We need the front half of the round wall of a welding turntable's drum, 20 a year. Heights count from the foot plate it stands on, angles from its first seam.

- The drum is 1,700 mm outside. The rear half meets this one at 0° and 180°. A top flange lies on it at 551.
- The whole drum carries 1,515 kN and a tilting moment of 294 kN m.
- At 35° a copper bar, 80 wide and 9.5 thick, passes straight out with its underside at 60. It must not touch the wall. Its outer end is bent down, 38 high with its nuts, and is passed out through the wall from inside.
- Above it, at 175, a 63.5 conduit reaches 8 mm into the wall's thickness from inside and brings in cables.
- A cover over the bar is held by two M6 screws at 35° ± 4.7°, height 114.

It stands indoors among spatter and grinding dust, and is welded to the foot plate, the top flange and the rear half. Six ribs inside, which carry the seat under the bearing, twelve gussets outside and two lifting lugs are welded to it as well.

Strength asks little. In a 25.4 wall the vertical load makes 1,515,000/133,600 = 11 MPa and the moment adds 5, while the ribs take the bending from a bearing that stands inside the wall. That leaves room for openings, and gives enough metal for blind threads and full welds.

S355 plate is cut flat by plasma with both openings in it, then rolled to a half round. The small holes are drilled after rolling, so that they stay round and square to the wall.

The bar's window is 110 × 40, centred at height 68. It leaves 13 to 15 on each side of the bar, about 12 below and 19 above, so live copper stays clear of the steel. Its height also lets the bar's bent end through, with 2 to spare. The cable hole is 66, which gives the conduit 1.25 all round. The two M6 threads are 18 deep and stop inside the wall, so no dust enters the drum through them.

CAD program (OpenSCAD, mm):

```openscad
// Front shell.

$fn = 96;
eps = 0.1;

FOOT_T = 31.75;
SHELL_R = 850;
SHELL_H = 551;
SHELL_T = 25.4;
FRONT_SHELL_AT = 190;
// the cabinet's cables come in here
ENTRY_AT = 225;
ENTRY_Z = 207;
ENTRY_D = 66;
RETURN_AT = 225;
// where the busbar passes the shell
WINDOW_W = 110;
WINDOW_H = 40;
WINDOW_Z = 100;
EAR_ANGLE = 4.7;
EAR_SCREW_Z = 146;

function arc_angle(length, r) = length / r * 180 / PI;

// A place on a round wall, its z pointing away from the drum's axis and its x downward.
module outward(angle, r, z) {
    rotate([0, 0, angle]) translate([r, 0, z]) rotate([0, 90, 0]) children();
}

// A stretch of round wall, from the angle start on through span.
module wall(outer_r, thickness, height, span, start = 0, z = 0) {
    rotate([0, 0, start])
        translate([0, 0, z])
            rotate_extrude(angle = span, $fn = 720)
                translate([outer_r - thickness, 0])
                    square([thickness, height]);
}

// A hole going down from its place, open at the top.
module hole(r, depth) {
    translate([0, 0, -depth]) cylinder(r = r, h = depth + eps);
}

FRONT_SHELL_TAPS = [for (side = [-1, 1]) [RETURN_AT - FRONT_SHELL_AT + side * EAR_ANGLE, EAR_SCREW_Z - FOOT_T]];
SHELL_TAP_DEEP = 18;

window = arc_angle(WINDOW_W, SHELL_R);

difference() {
    wall(SHELL_R, SHELL_T, SHELL_H, 180);

    outward(ENTRY_AT - FRONT_SHELL_AT, SHELL_R, ENTRY_Z - FOOT_T)
        hole(ENTRY_D / 2, 2 * SHELL_T);

    wall(SHELL_R + 1, SHELL_T + 2, WINDOW_H, window,
         RETURN_AT - FRONT_SHELL_AT - window / 2,
         WINDOW_Z - FOOT_T - WINDOW_H / 2);

    for (tap = FRONT_SHELL_TAPS)
        outward(tap[0], SHELL_R, tap[1])
            hole(6 / 2, SHELL_TAP_DEEP);
}
```
